This cover closes the encoder end of a turntable's tilt axis and carries its transport lock. Take z = 0 at the bearing housing's outer face, the axis as origin, y up.

Housing: flange 256 across, centring rim 199.9, 3 high; six M6 threads on 220, evenly spaced, the first on the x axis. Encoder screws reach z = 8.5. A 55 mm shaft turns in the middle and passes outside; a 55 × 68 × 8 seal must run on it.

The lock is a steel block, 42 wide, from y = −29.5 to −109.5. Its bolt lies 15 above its base and enters the shaft at z = 36. It needs M5 threads at x = ±14, y = −48.5 and −93.5, two 8 mm pins at x = ±14, y = −38.5, and an M8 × 1 switch thread at y = −84.5. Locked against 60 N m, the bolt pushes sideways with 2.3 kN.

Protection IP54; 12 a year.

The lock sets the height: its base must lie at 36 − 15 = 21, so the cap is 21 long. The end wall is 10 thick, and its inside at z = 11 clears the encoder's screws by 2.5.

That wall also has to carry the lock. The two pins take 2.3 kN and its small offset, about 1.5 kN each, or 19 MPa on average over 8 × 10 mm of aluminium. So the pins are pressed into reamed holes, and the M5 screws only clamp.

The seal goes into a 68 bore from inside, against a 2 mm lip with a 56 opening. A 200 bore centres the cap on the housing's rim. The outside is 236, within the flange, and leaves room for six M6 screws with sunk heads; their counterbores are chamfered, as hands touch them.

The shaft seal alone doesn't give IP54. The cap meets the flange metal to metal, so that joint needs sealing compound all round, inside the M6 screws. The lock's M5 threads and the switch's thread go through the end wall, so screws and switch are set with thread locker, which closes them.

It is turned from 6061 in one piece and then drilled.

CAD program (CadQuery, mm):

```python
"""Cap."""

import cadquery as cq

PIN_PRESS = 0.03
EDGE_BREAK = 0.5                 # on cut edges that a hand meets
HEAD_PCD = 220
COVER_PILOT = 200
CAP_D = 236
CAP_L = 21
CAP_WALL = 10
EL_SEAL = (55, 68, 8)
HUB_D = EL_SEAL[0]
STOW_SWITCH_Y = -55
STOW_R = HUB_D / 2 + 2
M6_CLEAR, M6_COUNTERBORE = 6.6, 11
SHEAR_PIN = 8

BOTH = (1, -1)
STOW_SPOTS, STOW_SHEAR_SPOTS = ([(x * 14, y) for x in BOTH for y in rows] for rows in ((-19, -64), (-9,)))

CAP_INSIDE, CAP_CBORE = CAP_L - CAP_WALL, 6.5
PILOT_R, CAP_R, BORE_R, SEAL_R = COVER_PILOT / 2, CAP_D / 2, (EL_SEAL[0] + 1) / 2, EL_SEAL[1] / 2
CAP_PROFILE = [
    (PILOT_R, 0.5), (PILOT_R + 0.5, 0),
    (CAP_R - 0.5, 0), (CAP_R, 0.5),
    (CAP_R, CAP_L - 1.5), (CAP_R - 1.5, CAP_L),
    (BORE_R + 0.5, CAP_L), (BORE_R, CAP_L - 0.5),
    (BORE_R, CAP_INSIDE + EL_SEAL[2]),
    (SEAL_R, CAP_INSIDE + EL_SEAL[2]),
    (SEAL_R, CAP_INSIDE + 0.5), (SEAL_R + 0.5, CAP_INSIDE),
    (PILOT_R, CAP_INSIDE),
]

cap = cq.Workplane("XZ").polyline(CAP_PROFILE).close().revolve(360, (0, 0, 0), (0, 1, 0))

# Screws to the drum
cap = (
    cap.copyWorkplane(cq.Workplane("XY", origin=(0, 0, CAP_L)))
    .polarArray(HEAD_PCD / 2, 0, 360, 6)
    .cboreHole(M6_CLEAR, M6_COUNTERBORE, CAP_CBORE)
    .polarArray(HEAD_PCD / 2, 0, 360, 6)
    .cskHole(M6_COUNTERBORE, M6_COUNTERBORE + 2 * EDGE_BREAK, 90, depth=CAP_CBORE)
)

# Where a stow bolt and its switch screw on; threads stand at their major diameter
result = (
    cap.copyWorkplane(cq.Workplane("XY", origin=(0, -STOW_R, CAP_L)))
    .pushPoints(STOW_SPOTS)
    .hole(5)
    .pushPoints([(0, STOW_SWITCH_Y)])
    .hole(8)
    .pushPoints(STOW_SHEAR_SPOTS)
    .cskHole(SHEAR_PIN - PIN_PRESS, SHEAR_PIN + 0.8, 90)
)
```
